- Carries the flight electronics of a drone as one unit that lifts out, kept from engine vibration by four rubber mounts.
- Datum: the middle of the mounts, which stand at 112 mm fore and aft and 92 mm to each side, with M4 threads on top.
- Boxes with a flange at each end, for M3 screws: autopilot 76 × 60 mm, screws 86 apart; satellite receiver 44 × 42, screws 54 apart; two radios 84 × 48, screws 94 apart.
- Two circuit boards, 78 × 84 mm, each on four posts in a 68 × 74 mm pattern.
- Leads drop past the tray 132 mm behind the datum and 114 mm to each side.
- Boxes and boards weigh about 1.5 kg; flight loads reach 3.8 g.
- 12 a year.

Everything mounts on one level, so a flat plate does the job. It is laser-cut from 3 mm 6061 and needs no bends. The thickness gives M3 screws six turns of thread straight in the plate, which saves nuts underneath.

At 250 × 206 mm it holds all four boxes forward and both boards side by side behind them, and stays inside the leads. Eight tapped holes take the boxes. Eight reamed 4.2 mm holes take pressed-in standoffs for the boards. A 50 × 100 mm opening under the boards saves weight.

The plate weighs about 0.38 kg, so the mounts carry 1.9 kg × 37 m/s² = 70 N at 3.8 g. The boxes put the centre of mass about 27 mm ahead of the datum, so the front two take about 22 N each and the rear two 13 N. Their four 4.5 mm holes lie near the corners, where a screwdriver passes beside the boxes and the whole tray comes out with four screws.

The model, in build123d:

```python
"""Avionics tray. x runs aft from the drone's nose, so the middle of the mounts lies at x = 752, y = 0; z runs up from the tray's underside."""

from build123d import *

def aim(origin, z, x=None):
    """A place at origin whose z, and x if given, point that way."""
    return Location(Plane(origin, x_dir=x, z_dir=z))


PORT, STARBOARD = -1, 1
SIDES = {PORT: "Port", STARBOARD: "Starboard"}
BOND = 0.12  # glue line
CLEAR = {3: 3.4, 4: 4.5, 5: 5.5, 6: 6.6, 8: 9}  # clearance holes
TRAY = 3
BATTERY_FLOOR_Z = 362
PAYLOAD_FLOOR_Z = 376
PAYLOAD_FLOOR = 5
SHELF_Z = 400
BAY_X, DECK_Z, DECK, DAMPER, DAMPERS = 752, 430 + BOND, 4, 15, [(x, y) for x in (640, 864) for y in (-92, 92)]
TRAY_Z = DECK_Z + DECK + DAMPER
BOARD_X, BOARD_SIZE, BOARD_HOLES, STANDOFF = 829, (78, 84), [(x, y) for x in (-34, 34) for y in (-37, 37)], 10
BOARDS = {side: aim((BOARD_X, side * (BOARD_SIZE[0] / 2 + 2), TRAY_Z + STANDOFF), (0, 0, 1), (0, 1, 0)) for side in SIDES}
ON_NOSE, ON_TRAY, ON_SHELF = BATTERY_FLOOR_Z + TRAY, TRAY_Z + TRAY, SHELF_Z + TRAY
UNITS = {
    "Power unit": ("generator power unit 400 W with charger, telemetry and separate battery-backed outputs: 28 V 8 A, 12 V 5 A, twice 8.4 V 32 A, twice 8.4 V 5 A",
                   Pos(402, 0, ON_NOSE) * Rot(0, 0, 90), (90, 96, 50), 1100,
                   {"battery": (0, 34), "generator": (34, -34), "port rail": (-12, -34), "starboard rail": (12, -34), "command": (-34, -34), "video": (34, -12),
                    "avionics": (0, -12), "engine": (-34, -12), "payload": (34, 10), "fan": (-34, 10), "master": (34, 34)}),
    "Autopilot": ("autopilot with inertial, compass and pressure sensors and payload port, 8.4 V 6 W", Pos(726, 0, ON_TRAY), (76, 60, 26), 380,
                  {"supply": (-28, -20), "gnss": (-28, 0), "payload": (-28, 20), "command": (-8, -20), "video": (-8, 20), "engine": (10, -20), "height": (10, 20),
                   "port board": (28, -8), "starboard board": (28, 8), "pitot": (28, 22), "static": (28, -22)}),
    "GNSS receiver": ("satellite receiver with patch aerial, 5 V 1 W", Pos(651, 0, ON_TRAY) * Rot(0, 0, 90), (44, 42, 18), 120, {"data": (0, 12)}),
    "Command radio": ("command radio 12 V 15 W", Pos(706, -62, ON_TRAY), (84, 48, 24), 420, {"supply": (-32, 0), "data": (12, 14), "aerial": (32, -14), "spare": (0, -14)}),
    "Video radio": ("video radio with two inputs, 12 V 25 W", Pos(706, 62, ON_TRAY), (84, 48, 24), 420,
                    {"supply": (-32, 0), "data": (12, -14), "aerial": (32, 14), "spare": (0, 14), "payload": (-16, 14)}),
    "Payload socket": ("keyed payload socket 28 V 8 A with control and video contacts, flange mount", Pos(650, 60, PAYLOAD_FLOOR_Z + PAYLOAD_FLOOR) * Rot(0, 0, 90), (48, 20, 8), 60,
                       {"supply": (16, 0), "control": (0, 0), "video": (-16, 0)}),
    "Ignition unit": ("twin capacitor ignition 8.4 V 8 W with speed output", Pos(1790, -66, ON_SHELF), (70, 46, 24), 260, {"supply": (-25, 0), "sensor": (0, 12), "front plug": (24, 10), "rear plug": (24, -10)}),
    "Engine controller": ("engine controller 8.4 V 1 W with fused relay outputs for ignition, pump and valve, and inputs for speed, two head temperatures and fuel level",
                          Pos(1850, 0, ON_SHELF) * Rot(0, 0, 90), (60, 50, 18), 120,
                          {"supply": (-21, 16), "data": (-7, 16), "level": (7, 16), "valve": (21, 16), "ignition": (-21, 0), "stop switch": (21, 0),
                           "front head": (-21, -16), "rear head": (-7, -16), "pump": (21, -16)}),
    "Tail junction": ("junction block of two separate halves, 7.5 A a contact, with seven keyed sockets, flange mount", Pos(1915, -72, ON_SHELF), (84, 40, 16), 110,
                      {"port loom": (-32, -8), "starboard loom": (-32, 10), "brake": (-12, 10), "fin": (-10, -8), "rudder": (8, 10), "throttle": (30, 10), "ventral": (30, -8)}),
}
EAR_HOLE = 5


def unit_holes(name):
    _, place, (length, _, _), _, _ = UNITS[name]
    return [place * Pos(k * (length / 2 + EAR_HOLE), 0, 0) for k in (-1, 1)]


def dots(spots, d):
    with Locations(*spots):
        Circle(d / 2, mode=Mode.SUBTRACT)


def window(spots, width, height, radius=0, mode=Mode.SUBTRACT):
    with Locations(*spots):
        RectangleRounded(width, height, radius, mode=mode) if radius else Rectangle(width, height, mode=mode)


def plan(places):
    return [(p.position.X, p.position.Y) for p in places]


TRAY_UNITS = ("Autopilot", "GNSS receiver", "Command radio", "Video radio")

with BuildPart() as part:
    with BuildSketch():
        window([(BAY_X, 0)], 250, 206, 8, Mode.ADD)
        window([(BOARD_X, 0)], 50, 100, 10)
        dots(DAMPERS, CLEAR[4])
        dots([spot for name in TRAY_UNITS for spot in plan(unit_holes(name))], 3)
        dots(plan(board * Pos(x, y) for board in BOARDS.values() for x, y in BOARD_HOLES), 4.2)  # clinch standoffs
    extrude(amount=TRAY)

result = part.part
```
